This part carries a drone's propeller motor: the stator round it, the shaft's bearings inside. Heights are above its mounting face; angles are from the arm's outward direction.

- It stands on a flat 52 mm wide across the arm. A channel 33 mm wide runs along the flat's middle, out to 38 mm at 0°, and takes the leads. Four M4 screws on a 49 mm circle, at 60, 120, 240 and 300°, reach 8 mm into it.
- Stator: 74 mm bore, from 6.5 to 22.5 mm, bonded. Its coils start at 4 mm.
- Two 15 x 28 x 7 bearings, at 4.5 and 19.5 mm. An 8 mm spacer between their outer rings passes the lower one's upward thrust to the upper. An 18.6 mm shaft collar turns above the upper one.
- The rotor's underside is at 30.5 mm; its can, 101 mm inside, starts at 5 mm.
- Three 4.5 mm leads, 5.5 mm apart, slope down and inward at 0° from a radius of 39.5 mm.
- 225 N upward, 9 N m of torque.
- The rotor sucks cooling air up through the windings.
- Outdoors; 1,600 a year.

Stator and bearings must share one axis, so the base is turned from a 6061-T6 disc and then pocketed on the mill. Aluminium also leads heat from the windings.

A central tower, 34 mm outside, holds both bearings in one 28 mm bore. A 1.5 mm lip at its top takes the thrust: 225 N over 132 mm² in shear is 1.7 MPa. A groove below takes a circlip. The stator glues to a 73.94 mm seat, where 9 N m is 243 N over about 3,700 mm², under 0.1 MPa.

Between tower and seat an annular pocket goes down to a 9 mm floor, deep enough for the M4 threads. Six 17 mm pockets lighten that floor between the screws. The two at 90° and 270° go right through; half of each lies outside the 52 mm mounting flat and lets in air. A 19 mm wide window at 0° passes the three leads, which need 15.5 mm. The flange is 88 mm across and 3 mm thick.

The model, in CadQuery:

```python
"""Motor base. Its mounting face lies at z = 45, and x points outward along the arm."""

import math
import cadquery as cq


def sin(degrees): return math.sin(math.radians(degrees))


def cos(degrees): return math.cos(math.radians(degrees))


BOTH = (-1, 1)
LEAD_IN = 0.5
MOUNT_TOP = 45
MOTOR_PCD = 49
MOTOR_SCREWS = [(MOTOR_PCD / 2 * cos(a), MOTOR_PCD / 2 * sin(a)) for a in (60, 120, 240, 300)]
BASE_D = 88
BASE_T = 3
STATOR_BORE = 74
STACK_Z = (51.5, 67.5)
BEARING_D = 28
BEARING_W = 7
BEARING_Z = (49.5, 64.5)
LIP_D = 25
LIP_T = 1.5
TOWER_D = 34
CIRCLIP_GROOVE = (29.4, 1.3)
POCKETS, POCKET_D, POCKET_DRILL, POCKET_PCD, POCKET_FLOOR, RING_FLOOR = 6, 18, 17, 52, 2.5, 9  # a ring pocket, with round ones in its floor
PHASE_WINDOW_X, PHASE_WINDOW_W, PHASE_WINDOW_H, PHASE_WINDOW_R = (23, 41.5), 19, 7, 4.5  # for three 12 AWG leads
JOURNAL_TOP = BEARING_Z[1] + BEARING_W


def level(z):
    """A horizontal workplane at height z, centred on the motor's axis."""
    return cq.Workplane("XY", origin=(0, 0, z))


BASE_OUTSIDE = [(BASE_D / 2, MOUNT_TOP), (BASE_D / 2, MOUNT_TOP + BASE_T), (STATOR_BORE / 2 + 1.5, MOUNT_TOP + BASE_T), (STATOR_BORE / 2 + 1.5, STACK_Z[0]),
                (STATOR_BORE / 2 - 0.03, STACK_Z[0]), (STATOR_BORE / 2 - 0.03, STACK_Z[1] - LEAD_IN), (STATOR_BORE / 2 - 0.03 - LEAD_IN, STACK_Z[1]),
                (TOWER_D / 2, STACK_Z[1]), (TOWER_D / 2, JOURNAL_TOP + LIP_T)]
BASE_BORE = [(BEARING_D / 2 + LEAD_IN, MOUNT_TOP), (BEARING_D / 2, MOUNT_TOP + LEAD_IN), (BEARING_D / 2, JOURNAL_TOP), (LIP_D / 2, JOURNAL_TOP), (LIP_D / 2, JOURNAL_TOP + LIP_T)]
BASE_POCKETS = [(POCKET_PCD / 2 * cos(a), POCKET_PCD / 2 * sin(a)) for a in range(30, 360, 360 // POCKETS)]
BASE_INLETS = [(0, y * POCKET_PCD / 2) for y in BOTH]  # these two pockets go through, and take in air beside the mount

circlip_groove = level(BEARING_Z[0]).circle(CIRCLIP_GROOVE[0] / 2).extrude(-CIRCLIP_GROOVE[1])
ring_pocket = (
    level(MOUNT_TOP + RING_FLOOR)
    .circle((POCKET_PCD + POCKET_D) / 2)
    .circle((POCKET_PCD - POCKET_D) / 2)
    .extrude(STACK_Z[1])
)
pockets = level(MOUNT_TOP + POCKET_FLOOR).pushPoints(BASE_POCKETS).circle(POCKET_DRILL / 2).extrude(RING_FLOOR)
inlets = level(MOUNT_TOP).pushPoints(BASE_INLETS).circle(POCKET_DRILL / 2).extrude(RING_FLOOR)
phase_window = (
    level(MOUNT_TOP)
    .center(sum(PHASE_WINDOW_X) / 2, 0)
    .rect(PHASE_WINDOW_X[1] - PHASE_WINDOW_X[0], PHASE_WINDOW_W)
    .extrude(PHASE_WINDOW_H)
    .edges("|Z")
    .fillet(PHASE_WINDOW_R)
)
screw_holes = level(MOUNT_TOP - 1).pushPoints(MOTOR_SCREWS).circle(4 / 2).extrude(RING_FLOOR + 1)

result = (
    cq.Workplane("XZ")
    .polyline(BASE_OUTSIDE + BASE_BORE[::-1])
    .close()
    .revolve(360, (0, 0, 0), (0, 1, 0))
    .cut(circlip_groove)
    .cut(ring_pocket)
    .cut(pockets)
    .cut(inlets)
    .cut(phase_window)
    .cut(screw_holes)
)
```
